In a steering servo's gear train, this pinion carries an aluminium wheel and drives the next wheel, of steel. Heights are from the plastic seat it stands on.

- Turns on a fixed hardened pin, 1.99 mm across.
- A brass bush ends its room at z = 3.6; it needs a little end float.
- Drives a wheel with 49 teeth, module 0.3, 20°, shift -0.4, 9.15 mm away, from z = 1.6 to 3.2.
- The aluminium wheel's hub plate lies from z = 0.1 to 1.2. It is fitted from below, must never slip, and its hole can be broached to suit.
- 0.092 N m at stall in both directions, with shocks from the road wheels; 1,220 rpm at full speed.
- Lubrication: grease, for life.
- Yearly need: 10,000.

At 9.15 mm from a 49-tooth wheel, the pinion gets 12 teeth. The tooth force is 0.092 / 0.0018 = 51 N on very small teeth, and the bore rubs on a pin, so I choose 16MnCr5, turned, reamed, hobbed and case hardened.

A profile shift of +0.4 matches the wheel. It also avoids undercut, which 12 teeth would have without about +0.3, and leaves 0.53 mm of steel between tooth root and bore. The bore is 2.02 mm, a running fit with 0.03 mm of play.

To carry the wheel, the same teeth run on downward for 1.2 mm, turned down from 4.44 to 3.9 mm across. They fit a toothed hole, so the wheel can't slip, and one hobbing pass cuts both. The step up to the full teeth is the wheel's stop.

The stub ends 0.1 mm below the hub plate, and its end ring, which the tooth gaps notch by only 0.1 mm at the rim, takes the thrust. At 3.4 mm long, the pinion has 0.2 mm of float.

CAD program (CadQuery, mm):

```python
"""Second pinion."""

from math import acos, cos, pi, radians, sin, tan
import cadquery as cq

LEAD_IN = 0.3
PRESSURE_ANGLE, BACKLASH = 20, 0.02  # backlash comes off each tooth
STAGE_3 = (0.3, 12, 49, 0.4, BACKLASH)
GEAR_EDGE = 0.1


def pinion_of(stage):
    return stage[0], stage[1], stage[3], BACKLASH


def tip_r(gear):
    return gear[0] * (gear[1] / 2 + 1 + gear[2])


def root_r(gear):
    return gear[0] * (gear[1] / 2 - 1.25 + gear[2])


HAT_TOP = 21.3
HOOD_TOP = 20.1
PINION_TOP = 23.5
STUB_2_D = 3.9
PIN_D = 1.99
GEAR_BORE = PIN_D + 0.03  # a running fit on the pin, with room for distortion in the quench


def polar(r, angle):
    return r * cos(angle), r * sin(angle)


def tooth_flank(gear, tip=None, grow=0.0):
    """Radius and half tooth angle at the root, and at three points up an involute flank. grow moves the outline outward."""
    module, teeth, shift, thinning = gear
    alpha, pitch_r = radians(PRESSURE_ANGLE), module * teeth / 2
    base, root, tip = pitch_r * cos(alpha), root_r(gear) + grow, (tip or tip_r(gear)) + grow
    thick = module * (pi / 2 + 2 * shift * tan(alpha)) - thinning + 2 * grow / cos(alpha)
    start = max(base, root)
    involute = lambda a: tan(a) - a
    half = lambda r: thick / (2 * pitch_r) + involute(alpha) - involute(acos(min(base / r, 1)))
    return [(root, half(start))] + [(r, half(r)) for r in (start, (start + tip) / 2, tip)]


def toothed(gear, tip=None, grow=0.0):
    """The outline of a spur gear, with a tooth on +X."""
    foot, *flank = tooth_flank(gear, tip, grow)
    step = 2 * pi / gear[1]
    outline = cq.Workplane("XY").moveTo(*polar(foot[0], -foot[1]))
    for middle in (k * step for k in range(gear[1])):
        rise, fall = [[polar(r, middle + side * half) for r, half in flank] for side in (-1, 1)]
        if flank[0][0] > foot[0]:
            outline = outline.lineTo(*rise[0])
        outline = (
            outline.threePointArc(rise[1], rise[2])
            .threePointArc(polar(flank[-1][0], middle), fall[2])
            .threePointArc(fall[1], fall[0])
        )
        if flank[0][0] > foot[0]:
            outline = outline.lineTo(*polar(foot[0], middle + foot[1]))
        outline = outline.threePointArc(
            polar(foot[0], middle + step / 2), polar(foot[0], middle + step - foot[1])
        )
    return outline.close()


def turned(profile):
    """A solid of revolution about Z from its half section, as (radius, z)."""
    return cq.Workplane("XZ").polyline(profile).close().revolve(360, (0, 0, 0), (0, 1, 0))


def pinion_profile(gear, stub_d, stub_l, length):
    """A pinion's blank: the stub that carries the wheel, then the full teeth. The stub's lead-in leaves a ring as its thrust face, notched a little at the rim by the tooth gaps."""
    bore, stub, tip, e = GEAR_BORE / 2, stub_d / 2, tip_r(gear), GEAR_EDGE
    return [(bore + e, 0), (stub - LEAD_IN, 0), (stub, LEAD_IN), (stub, stub_l), (tip, stub_l), (tip, length - e), (tip - e, length), (bore + e, length), (bore, length - e), (bore, e)]


PINION_2 = (pinion_of(STAGE_3), STUB_2_D, HAT_TOP - HOOD_TOP, PINION_TOP - HOOD_TOP)
profile = pinion_profile(*PINION_2)
gear = PINION_2[0]

teeth = toothed(gear, tip_r(gear) + 0.03).extrude(max(z for r, z in profile))

result = turned(profile).intersect(teeth)
```
